Closes the rear of a servo motor. Datum: motor's mounting face, z rearward, y up.
- Housing tube ends at z 85: bore 62, 67 across flats. M4 tie screws at x ±30, y ±17 end at z 94.5.
- Brake: 54 across, back at z 92, with a 2 mm dowel and three M3 threads on a 48 circle. Its 58 mm armature moves up to z 80 and must touch nothing else.
- Bearing 24 x 6 from z 92, free to slide; 154 N.
- Encoder carrier: face at z 101, three M3 screws on a 39 circle.
- Lead guides, 4 x 14.6, pass at x ±25.5; the brake's socket, 3.6 x 7, at radius 19.4, 60 degrees.
- On top, y 33.5: two 26 mm connector bases at x ±14, z 98, M2.5 screws on a 19.8 square.
- A cover closes it, ending at z 116. M3 screws at x ±29, y ±29 hold it, 10 long at the top and 25 at the bottom, and squeeze a 1 mm sponge gasket to 0.65.
- Protective earth of the 400 V motor: a ring terminal, 0.75 thick, under an M3 x 6 screw with a 0.8 lock washer, at x 21, y -22.5.
- Brake torque 2.9 N m. IP65. 5,000 a year.

So many pockets and bosses suit a die casting in A380; a slide forms the connectors' holes. Seats, faces and threads are machined.

- A 3 mm wall at z 92 to 95 divides brake from encoder. A 33 mm boss on it holds the bearing and carries three lugs for the encoder carrier.
- The register stops at z 80.6, 0.6 behind the brake's pole face, so the wide armature can't land on it.
- The joint to the cover slants 15 degrees. Its top edge reaches z 112, so both connector bases, which end at z 111, seal on one face. At the bottom it drops to z 94 and opens the room for tools.
- The top wall is about 7 thick, which lets the M2.5 holes end blind and stay watertight.
- Each connector hole is cut off flat on its front side, at z 93.5, which leaves 1.5 mm of metal behind the brake's pocket. A fully round hole would leave only 0.16 mm at the pocket's rear edge, a skin that can break off into the brake.
- Six cored wells thin the corners beside the brake pocket.
- Windows let the lead guides and the brake's socket through.

The model, in FreeCAD:

```python
"""Rear housing."""

import math
import FreeCAD as App
import Part
from FreeCAD import Vector

FRAME = 67
LEAD_IN = 0.4
REGISTER_PLAY = 0.06  # comes off each register's diameter
DRAFT, CAST_R = 2, 1.5  # cored faces and corners of the castings
TAP_DRILL = {2.5: 2.05, 3: 2.5, 4: 3.3, 5: 4.2}
DRILL_POINT = 140
TIE_X, TIE_Y = 30, 17
TIE_THREAD = 11
TIE_DRILL = 12.2
TIES = [(sx * TIE_X, sy * TIE_Y) for sx in (1, -1) for sy in (1, -1)]
REAR_BEARING, REAR_BEARING_Z = (12, 24, 6), 92  # 6901
HOUSING_Z = 85
REGISTER_D = 62
O_RING_GROOVE_D = 59.7
O_RING_GROOVE_W = 2
REAR_REGISTER_L = 4.4  # ends 0.6 behind the brake's pole face, so that the armature lands on the yoke alone
REAR_O_RING_Z = HOUSING_Z - REAR_REGISTER_L / 2
END_Z, JOINT_Z, JOINT_SLANT = 116, 103.5, 15
BLOCK_R = 1.5
JOINT_GAP = 0.65
STOP_PAD_D = 5
FLOOR_Z, BOSS_Z, BOSS_D, LUG_D = 95, 101, 33, 7
BOSS_CORNER_R = 2
ROOM_W, ROOM_TOP, ROOM_BOTTOM, ROOM_R = 51, 26, -29.5, 8  # the encoder's room
WELL_Z, WELL_X, WELL_Y = 88, 24.5, 22.8  # the thick corners are cored down to there
WELLS = {6: [(WELL_X, WELL_Y), (-WELL_X, WELL_Y), (-22.4, -23.4)], 4: [(-15, -27.2), (17.7, -27.2)], 3: [(24.6, -18.6)]}  # by diameter; two flank the earth screw
BAY_W = 59
BAY_H = 23
BAY_R = 1.6
COVER_SCREW_AT = 29
COVER_SCREW_L = {COVER_SCREW_AT: 10, -COVER_SCREW_AT: 25}  # upper and lower pair
COVER_SCREWS = [(sx * COVER_SCREW_AT, y) for y in COVER_SCREW_L for sx in (1, -1)]
EARTH_AT = (21, -22.5)
EARTH_Z = 95.8
EARTH_PAD = (6.5, 2, 8)
TERMINAL_T = 0.75
EARTH_SCREW_L = 6
THREAD_RUN_ON, DRILL_RUN_ON = 0.8, 1.6  # past the tip of a small screw
YOKE_D = 54
YOKE_PLAY = 0.1
BRAKE_PCD, FIXING_HOLE, FIXING_SEAT, FIXING_SEAT_Z, FIXING_SCREW_L = 48, 3.4, 6.5, 94.5, 8
DOWEL_ANGLE = 300
DOWEL_HOLE = 2.1
BRAKE_LEAD_R = 19.4
BRAKE_LEAD_ANGLE = 60
GUIDE_X = 25.5
WINDOW, BRAKE_WINDOW, WINDOW_R = (4.4, 17.6), (4.6, 10), 2.1
CARRIER_T = 2
CARRIER_PCD = 39
CARRIER_ANGLES = (90, 210, 330)
CARRIER_SCREW_L = 8
CONNECTOR_X, CONNECTOR_Z = 14, 98
CONNECTOR_HOLE = 15
CONNECTOR_FLAT_Z = 93.5  # cuts off the holes' front side, 1.5 behind the brake's pocket
BASE_T = 3.8
BASE_HOLES = 19.8
BASE_SCREW_L = 8

X_AXIS, Z_AXIS = Vector(1, 0, 0), Vector(0, 0, 1)


def polar(radius, angle):
    return radius * math.cos(math.radians(angle)), radius * math.sin(math.radians(angle))


def joint_z(y, side=0):
    """Station of the slanting joint at height y: side -1 is the housing's face, 1 the cover's."""
    return JOINT_Z + y * math.tan(math.radians(JOINT_SLANT)) + side * JOINT_GAP / 2 / math.cos(math.radians(JOINT_SLANT))


def turned(points):
    """The solid that an outline of (diameter, z) points sweeps about z."""
    outline = [Vector(d / 2, 0, z) for d, z in points]
    return Part.Face(Part.makePolygon(outline + outline[:1])).revolve(Vector(0, 0, 0), Z_AXIS, 360)


def tube(outside, inside, length, start=0):
    return turned([(inside, start), (outside, start), (outside, start + length), (inside, start + length)])


def drill_point(d):
    return d / 2 / math.tan(math.radians(DRILL_POINT / 2))


def tapped(size, thread, drill, above=0):
    """A blind tapped hole from z = 0 toward +z; above is for a slanting face."""
    core = TAP_DRILL[size]
    return turned([(0, -above), (size, -above), (size, thread), (core, thread), (core, drill), (0, drill + drill_point(core))])


FIXING_SCREWS = [polar(BRAKE_PCD / 2, a) for a in (30, 150, 270)]
DOWEL_AT = polar(BRAKE_PCD / 2, DOWEL_ANGLE)
CARRIER_SCREWS = [polar(CARRIER_PCD / 2, a) for a in CARRIER_ANGLES]
BASE_SCREWS = [(sx * BASE_HOLES / 2, sy * BASE_HOLES / 2) for sx in (1, -1) for sy in (1, -1)]
TOP_SCREWS = [(side * CONNECTOR_X + x, CONNECTOR_Z + y) for side in (1, -1) for x, y in BASE_SCREWS]
TOP_THREAD, TOP_DRILL = BASE_SCREW_L - BASE_T + 0.7, BASE_SCREW_L - BASE_T + 1.4
GUIDE_TURNS = (0, 180)


def o_ring_groove(z):
    return tube(REGISTER_D, O_RING_GROOVE_D, O_RING_GROOVE_W, z - O_RING_GROOVE_W / 2)


def rounded_outline(corners):
    """A closed wire in XY through right-angled corners, each (x, y, radius)."""
    arcs = []
    for i, (x, y, r) in enumerate(corners):
        p = Vector(x, y, 0)
        before = Vector(*corners[i - 1][:2], 0) - p
        after = Vector(*corners[(i + 1) % len(corners)][:2], 0) - p
        before.normalize()
        after.normalize()
        arcs.append((p + before * r, p + (before + after) * (r * (1 - math.sqrt(0.5))), p + after * r))
    edges = []
    for i, (start, middle, end) in enumerate(arcs):
        edges.append(Part.LineSegment(arcs[i - 1][2], start).toShape())
        edges.append(Part.Arc(start, middle, end).toShape())
    return Part.Wire(edges)


def rounded_block(width, height, radius, length):
    """A block on XY, centred on z, with rounded upright edges."""
    x, y = width / 2, height / 2
    outline = rounded_outline([(x, -y, radius), (x, y, radius), (-x, y, radius), (-x, -y, radius)])
    return Part.Face(outline).extrude(Vector(0, 0, length))


def room_outline(bay, grow=0):
    """The encoder's room, as it lies on its floor."""
    x, top, bottom, r = ROOM_W / 2 + grow, ROOM_TOP + grow, ROOM_BOTTOM - grow, ROOM_R + grow
    bay_x, bay_y, outer, inner = BAY_W / 2 + grow, bay / 2 + grow, BAY_R + grow, BAY_R - grow
    return rounded_outline([
        (x, bottom, r), (x, -bay_y, inner), (bay_x, -bay_y, outer), (bay_x, bay_y, outer), (x, bay_y, inner), (x, top, r),
        (-x, top, r), (-x, bay_y, inner), (-bay_x, bay_y, outer), (-bay_x, -bay_y, outer), (-x, -bay_y, inner), (-x, bottom, r),
    ])


def guide_ways(length):
    """The two windows for the lead guides."""
    window = rounded_block(*WINDOW, WINDOW_R, length).translated(Vector(GUIDE_X, 0, 0))
    return [window.rotated(Vector(0, 0, 0), Z_AXIS, a) for a in GUIDE_TURNS]


def brake_socket_way(length):
    window = rounded_block(*BRAKE_WINDOW, WINDOW_R, length).translated(Vector(BRAKE_LEAD_R, 0, 0))
    return window.rotated(Vector(0, 0, 0), Z_AXIS, BRAKE_LEAD_ANGLE)


def cored_room(floor_z, mouth_z, bay=BAY_H):
    """The room that a die half leaves, widening from its floor to its mouth."""
    grow = abs(mouth_z - floor_z) * math.tan(math.radians(DRAFT))
    floor = room_outline(bay).translated(Vector(0, 0, floor_z))
    mouth = room_outline(bay, grow).translated(Vector(0, 0, mouth_z))
    room = Part.makeLoft([floor, mouth], True, True)
    return room.makeFillet(CAST_R, [e for e in room.Edges if abs(e.CenterOfMass.z - floor_z) < 0.01])


def corner_wells():
    """Fingers of the same die half, which thin the corners beside the brake's pocket."""
    depth = END_Z - WELL_Z
    wells = []
    for d, spots in WELLS.items():
        for x, y in spots:
            well = Part.makeCone(d / 2, d / 2 + depth * math.tan(math.radians(DRAFT)), depth, Vector(x, y, WELL_Z))
            wells.append(well.makeFillet(CAST_R, [e for e in well.Edges if abs(e.CenterOfMass.z - WELL_Z) < 0.01]))
    return wells


def boss_outline(shrink=0):
    """The bearing boss with its three lugs, with rounded corners between them."""
    boss, lug, corner = BOSS_D / 2 - shrink, LUG_D / 2 - shrink, BOSS_CORNER_R + shrink
    # centre of a corner's radius, along and across the lug
    across = LUG_D / 2 + BOSS_CORNER_R
    along = math.sqrt((BOSS_D / 2 + BOSS_CORNER_R) ** 2 - across ** 2)
    turn = math.degrees(math.atan2(across, along))
    edges = []
    for a in CARRIER_ANGLES:
        out, side = Vector(*polar(1, a), 0), Vector(*polar(1, a + 90), 0)
        tip = out * (CARRIER_PCD / 2)
        rims, middles, flanks = [], [], []
        for s in (-1, 1):
            rim = Vector(*polar(1, a + s * turn), 0)
            toward = rim + side * s
            toward.normalize()
            rims.append(rim * boss)
            middles.append(out * along + side * (s * across) - toward * corner)
            flanks.append(out * along + side * (s * lug))
        edges += [
            Part.Arc(rims[0], middles[0], flanks[0]),
            Part.LineSegment(flanks[0], tip - side * lug),
            Part.Arc(tip - side * lug, tip + out * lug, tip + side * lug),
            Part.LineSegment(tip + side * lug, flanks[1]),
            Part.Arc(flanks[1], middles[1], rims[1]),
            Part.Arc(rims[1], Vector(*polar(boss, a + 60), 0), Vector(*polar(boss, a + 120 - turn), 0)),
        ]
    return Part.Wire([e.toShape() for e in edges])


def housing_bosses():
    """The bearing boss with three lugs for the encoder carrier, and the pad for the earth terminal."""
    slope = math.tan(math.radians(DRAFT))
    foot = boss_outline().translated(Vector(0, 0, FLOOR_Z))
    top = boss_outline((BOSS_Z - FLOOR_Z) * slope).translated(Vector(0, 0, BOSS_Z))
    boss = Part.makeLoft([foot, top], True, True)
    pad = Part.makeCone(EARTH_PAD[0] / 2, EARTH_PAD[0] / 2 - EARTH_PAD[1] * slope, EARTH_PAD[1], Vector(*EARTH_AT, FLOOR_Z))
    width, height = FRAME - 4, -2 * ROOM_BOTTOM
    floor = Part.makeBox(width, height, 1, Vector(-width / 2, -height / 2, FLOOR_Z - 1))
    bosses = floor.fuse([boss, pad]).removeSplitter()
    feet = [e for e in bosses.Edges if abs(e.CenterOfMass.z - FLOOR_Z) < 0.01
            and abs(e.CenterOfMass.x) < width / 2 - 0.1 and abs(e.CenterOfMass.y) < height / 2 - 0.1]
    return bosses.makeFillet(CAST_R, feet)


CONNECTOR_HOLE_DEPTH = FRAME / 2 - ROOM_TOP + 0.5


def rear_holes():
    """The M3 holes that are tapped from the rear: place, face, and how far the screw goes in; the earth screw's lock washer, 0.8, is not taken off."""
    cover = [((x, y), joint_z(y, 1), joint_z(y, 1) - END_Z + COVER_SCREW_L[y]) for x, y in COVER_SCREWS]
    return [*cover, *[(at, BOSS_Z, CARRIER_SCREW_L - CARRIER_T) for at in CARRIER_SCREWS], (EARTH_AT, EARTH_Z, EARTH_SCREW_L - TERMINAL_T)]


register, register_z, pocket, seat, c = REGISTER_D - REGISTER_PLAY, HOUSING_Z - REAR_REGISTER_L, YOKE_D + YOKE_PLAY, REAR_BEARING[1], LEAD_IN

# the block, cut off at the slanting joint, with its stop pads
housing = rounded_block(FRAME, FRAME, BLOCK_R, END_Z - HOUSING_Z).translated(Vector(0, 0, HOUSING_Z))
behind = Part.makeBox(2 * FRAME, 2 * FRAME, FRAME, Vector(-FRAME, -FRAME, 0))
housing = housing.cut(behind.rotated(Vector(0, 0, 0), X_AXIS, JOINT_SLANT).translated(Vector(0, 0, joint_z(0, -1))))
joint_normal = Vector(0, *polar(1, 90 + JOINT_SLANT))
housing = housing.fuse([
    Part.makeCylinder(STOP_PAD_D / 2, JOINT_GAP, Vector(x, y, joint_z(y)) - joint_normal * (JOINT_GAP / 2), joint_normal)
    for x, y in COVER_SCREWS
]).removeSplitter()

housing = housing.cut(cored_room(FLOOR_Z, END_Z))
housing = housing.fuse(housing_bosses()).removeSplitter()
housing = housing.cut(corner_wells())
housing = housing.fuse(turned([(0, register_z), (register - 2 * c, register_z), (register, register_z + c), (register, HOUSING_Z), (0, HOUSING_Z)])).removeSplitter()
housing = housing.cut(o_ring_groove(REAR_O_RING_Z))

# the brake's pocket and the bearing seat
housing = housing.cut(turned([
    (0, register_z), (pocket + 2 * c, register_z), (pocket, register_z + c), (pocket, REAR_BEARING_Z), (seat + 2 * c, REAR_BEARING_Z), (seat, REAR_BEARING_Z + c),
    (seat, BOSS_Z - c), (seat + 2 * c, BOSS_Z), (0, BOSS_Z)]))

way_l = FLOOR_Z + CAST_R - register_z
ways = [*guide_ways(way_l), brake_socket_way(way_l), Part.makeCylinder(DOWEL_HOLE / 2, way_l, Vector(*DOWEL_AT, 0))]
for way in ways:
    housing = housing.cut(way.translated(Vector(0, 0, register_z)))

for x, y in TIES:
    housing = housing.cut(tapped(4, TIE_THREAD, TIE_DRILL).translated(Vector(x, y, HOUSING_Z)))
for x, y in FIXING_SCREWS:
    housing = housing.cut(Part.makeCylinder(FIXING_SEAT / 2, CAST_R, Vector(x, y, FIXING_SEAT_Z)))
    housing = housing.cut(Part.makeCylinder(FIXING_HOLE / 2, FIXING_SCREW_L, Vector(x, y, FIXING_SEAT_Z + CAST_R - FIXING_SCREW_L)))
housing = housing.cut(Part.makeCylinder(EARTH_PAD[2] / 2, EARTH_PAD[1], Vector(*EARTH_AT, EARTH_Z)))
for (x, y), face, grip in rear_holes():
    hole = tapped(3, grip + THREAD_RUN_ON, grip + DRILL_RUN_ON, 1)
    housing = housing.cut(hole.rotated(Vector(0, 0, 0), X_AXIS, 180).translated(Vector(x, y, face)))
for x, z in TOP_SCREWS:
    hole = tapped(2.5, TOP_THREAD, TOP_DRILL)
    housing = housing.cut(hole.rotated(Vector(0, 0, 0), X_AXIS, 90).translated(Vector(x, FRAME / 2, z)))

flat = Part.makeBox(FRAME, FRAME, CONNECTOR_HOLE, Vector(-FRAME / 2, 0, CONNECTOR_FLAT_Z - CONNECTOR_HOLE))
for x in (CONNECTOR_X, -CONNECTOR_X):
    hole = Part.makeCylinder(CONNECTOR_HOLE / 2, CONNECTOR_HOLE_DEPTH, Vector(x, FRAME / 2, CONNECTOR_Z), Vector(0, -1, 0))
    housing = housing.cut(hole.cut(flat))

result = housing.removeSplitter()
Part.show(result)
```
